Joint piece for the left ankle of a 6.6 kg walking robot. Datum is the centre of the pitch axis: x outward, y rearward, z up, in mm.

It holds the pitch servo, axis along x, horn outward. The case runs from y −35.1 to 10.1, 24.7 high and 35 wide. Its 2 mm screws stand 20.5 apart, 8.3 and 29 ahead of the axis on the outer face and 32.75 on the inner. Its two bus plugs enter the inner face, 14 ahead of the axis. The shin's fork straddles it, 43.3 between cheeks.

The foot's roll axis runs along y at x −12.6, z −44.5. Its rear disc (20 across, four M3 on a 14 circle) faces back at y 5.05. Its front horn turns a 3 mm aluminium cheek, whose inner face is at y −38.2 and whose top band is 39 wide, z −20.95 to −10.95, with three countersunk M3 screws at x −14, 0 and 14, z −16.45.

A lead passes inboard. One-legged standing: 65 N. Each servo peaks at 4.5 N m. 30 a year.

Two crossed axes and a servo pocket in one piece suit printing at this number. PETG stands the servo's warmth. The block is solid and printed on its outer side, so the layers run along the fork and round the socket instead of across them.

The socket is a box with 3 mm walls at tail and sides, open to the rear, with 0.1 mm of play a side for a push fit. At 42 mm wide it clears the shin's fork by 0.65 mm a side. Six screws hold the servo.

Torque from the foot comes in through the aluminium cheek, on three M3 inserts at x −14, 0 and 14. A 3 mm ledge above that cheek keeps the weight off the screws. It can bear more than the whole weight: with the pitch servo at its peak, the foot's push lies 4.5 N m / 65 N = 69 mm ahead of the pitch axis. The two cheeks are 46.3 mm apart, the rear one 6.6 mm behind that axis, so the front one takes 65 N x (69 + 6.6) / 46.3 = 106 N. That makes only 106 N / (39 x 3 mm) = 0.9 MPa. The printed rear cheek, also 3 mm, carries its share of the weight but no roll torque. A 7 mm floor ties both ends together. A saddle on the inner side holds the lead.

The part in CadQuery (millimetres):

```python
"""Left ankle block. Holds the pitch servo, and forks down over the roll servo in the shoe. Its front cheek is aluminium, and butts under a ledge."""

import math
import cadquery as cq

WALL = 3
PLAY, SOCKET_PLAY, SNUG, LEAD_IN = 0.25, 0.1, 0.05, 0.6  # SOCKET_PLAY prints as a push fit; SNUG only where a cheek or a shell springs to size
CLEAR = 3.4
INSERT_D = 4
INSERT_L = 5.7
BOSS = 8
LIMB_LEAD_D = 4.5
SADDLE, SADDLE_TUNNEL = (8, LIMB_LEAD_D, 3.6), (3.2, 1.6)  # a printed bridge that a lead is tied on
SERVO_TAIL = 35.1
SERVO_SIDE = 12.35
SERVO_FACE, SERVO_RIDGE, RIDGE_HALF = 16, 17.5, 7  # the ledges that take the screws, and the ridge between them
HORN_D = 20
HORN_FACE = 18.6
HORN_PCD = 14
FRONT_ROW = 8.3
HORN_ROW = 29
IDLER_ROW = 32.75
CASE_HOLE_Y = 10.25
LEG_SOCKET = {1: (FRONT_ROW, HORN_ROW), -1: (IDLER_ROW,)}
SERVO_CLEAR, SERVO_HEAD_ROOM = 2.4, 4.4  # ISO 273 medium holes in a socket
SERVO_GRIP = 2.5  # under a screw's head in a socket
SOCKET_FACE, SOCKET_MOUTH, SOCKET_SKIRT = 21, 18, 5.5  # a socket's outside, and where its face walls and its side walls begin
SOCKET_SIDE, SOCKET_END = SERVO_SIDE + SOCKET_PLAY, SERVO_TAIL + SOCKET_PLAY
SPACER_T = 3
FORK_FACE = HORN_FACE + SPACER_T
FORK_INSIDE = FORK_FACE + SNUG
SHEET = 3
BRACKET_W = 22
FORK_OUTSIDE = FORK_INSIDE + SHEET
ANKLE_DROP, ANKLE_IN = 44.5, 12.6
ANKLE_AHEAD = SOCKET_END + WALL - FORK_INSIDE  # the drive cheek lies on the block's front
ANKLE_FLOOR = 7
ANKLE_CHEEK_SCREWS, ANKLE_CHEEK_BAND, ANKLE_CHEEK_ROOT = (-14, 0, 14), (19.5, 5.5), (-14, 12)  # across the block
ANKLE_SCREW_Z = ANKLE_DROP - SOCKET_SIDE - BOSS / 2


def block(x, y, z):
    """A block between three pairs of limits."""
    low, high = zip(*map(sorted, (x, y, z)))
    return cq.Workplane("XY").box(*(b - a for a, b in zip(low, high)), centered=False).translate(low)


def both(half):
    return -half, half


def cheek_outline(plane, root, r):
    """A fork's cheek in the servo's plane: round about the horn, and running straight to the corners of its root, given clockwise."""
    touch = []
    for (x, y), k in ((root[0], 1), (root[-1], -1)):
        angle = math.atan2(y, x) + k * math.acos(r / math.hypot(x, y))
        touch.append((r * math.cos(angle), r * math.sin(angle)))
    x, y = root[0][0] + root[-1][0], root[0][1] + root[-1][1]
    far = (-r * x / math.hypot(x, y), -r * y / math.hypot(x, y))
    return plane.polyline([touch[0], *root, touch[1]]).threePointArc(far, touch[0]).close()


front, floor, ledge = -SOCKET_END - WALL, -SOCKET_SIDE - ANKLE_FLOOR, ANKLE_SCREW_Z + ANKLE_CHEEK_BAND[1] + SNUG - ANKLE_DROP

# The printed cheek of the fork, on the roll servo's idler: it carries load, but no drive torque.
idler = cq.Workplane("XZ", origin=(-ANKLE_IN, FORK_INSIDE - ANKLE_AHEAD, -ANKLE_DROP))
root = [(ANKLE_IN + x, ANKLE_DROP + floor + 1) for x in ANKLE_CHEEK_ROOT]
cheek = cheek_outline(idler, root, BRACKET_W / 2).extrude(-SHEET)
cheek = cheek.cut(
    cq.Workplane("XZ", origin=(-ANKLE_IN, FORK_INSIDE - ANKLE_AHEAD - 0.2, -ANKLE_DROP))
    .polarArray(HORN_PCD / 2, 45, 360, 4)
    .circle(CLEAR / 2)
    .extrude(-SHEET - 0.4)
)

# A closed box round the pitch servo's tail, with a lead-in on its side walls.
walls = block(both(SOCKET_FACE), (front, -SOCKET_SKIRT), both(SOCKET_SIDE + WALL)).edges("|Y").fillet(2)
mouth = [(-SOCKET_SKIRT, SOCKET_SIDE + LEAD_IN), (-SOCKET_SKIRT - LEAD_IN, SOCKET_SIDE)]
walls = walls.cut(
    cq.Workplane("YZ")
    .polyline(mouth + [(y, -z) for y, z in reversed(mouth)])
    .close()
    .extrude(SERVO_FACE + SOCKET_PLAY, both=True)
)

part = (
    block(both(SOCKET_FACE), (front, FORK_OUTSIDE - ANKLE_AHEAD), (floor, -SOCKET_SIDE))
    .union(cheek)
    .union(block(both(SOCKET_FACE), (front, front + BOSS), (-SOCKET_SIDE - BOSS, floor)))
    .union(
        cq.Workplane("YZ")
        .polyline([(front, ledge), (front - SHEET, ledge), (front - SHEET, ledge + WALL), (front, ledge + 2 * WALL)])
        .close()
        .extrude(SOCKET_FACE, both=True)
    )
    .union(walls)
)

# The pocket that the servo is pushed into tail first, the way past its horns and its bus plugs, and the screw holes.
face, reach = SERVO_FACE + SOCKET_PLAY, FORK_OUTSIDE + 5
part = part.cut(block(both(face), (-SOCKET_END, SERVO_TAIL), both(SOCKET_SIDE)))
part = part.cut(block(both(SERVO_RIDGE + PLAY), (-SOCKET_END, 0), both(RIDGE_HALF + PLAY)))
for k, rows in LEG_SOCKET.items():
    eared = FRONT_ROW in rows
    start = SOCKET_SKIRT if eared else SOCKET_MOUTH
    way_in = [(face, -start - LEAD_IN), (face + LEAD_IN, -start), (reach, -start), (reach, SERVO_TAIL), (face, SERVO_TAIL)]
    part = part.cut(
        cq.Workplane("XY").polyline([(k * x, y) for x, y in way_in]).close().extrude(SOCKET_SIDE, both=True)
    )
    if eared:
        part = part.cut(cq.Workplane("YZ").circle((HORN_D + 1.2) / 2).extrude(k * reach))
        part = part.cut(block((k * (SERVO_FACE + SERVO_GRIP), k * reach), (-FRONT_ROW - WALL, 0), both(SOCKET_SIDE)))

    # Clearance holes under the heads, and counterbores over them; the front row's heads are in the open.
    seat = SERVO_FACE + SERVO_GRIP
    part = part.cut(
        cq.Workplane("YZ", origin=(k * (seat + 0.2), 0, 0))
        .pushPoints([(-row, z) for row in rows for z in both(CASE_HOLE_Y)])
        .circle(SERVO_CLEAR / 2)
        .extrude(-k * (SERVO_GRIP + 0.4))
    )
    part = part.cut(
        cq.Workplane("YZ", origin=(k * seat, 0, 0))
        .pushPoints([(-row, z) for row in rows if row != FRONT_ROW for z in both(CASE_HOLE_Y)])
        .circle(SERVO_HEAD_ROOM / 2)
        .extrude(k * 10)
    )

# Insert holes under the screws of the drive cheek.
part = part.cut(
    cq.Workplane("XZ", origin=(0, front, ANKLE_SCREW_Z - ANKLE_DROP))
    .pushPoints([(x, 0) for x in ANKLE_CHEEK_SCREWS])
    .circle(INSERT_D / 2)
    .extrude(-INSERT_L - 1.5)
)

# A bridge with ramped ends for the cable tie.
(length, width, height), (gap, rise) = SADDLE, SADDLE_TUNNEL
half = [(0, length / 2 + height), (-height, length / 2)]
tunnel = [(0, -gap / 2), (-rise, -gap / 2), (-rise, gap / 2), (0, gap / 2)]
part = part.union(
    cq.Workplane("XY", origin=(-SOCKET_FACE, -28, 0))
    .polyline(half + [(x, -y) for x, y in reversed(half)] + tunnel)
    .close()
    .extrude(width / 2, both=True)
)

result = part
```
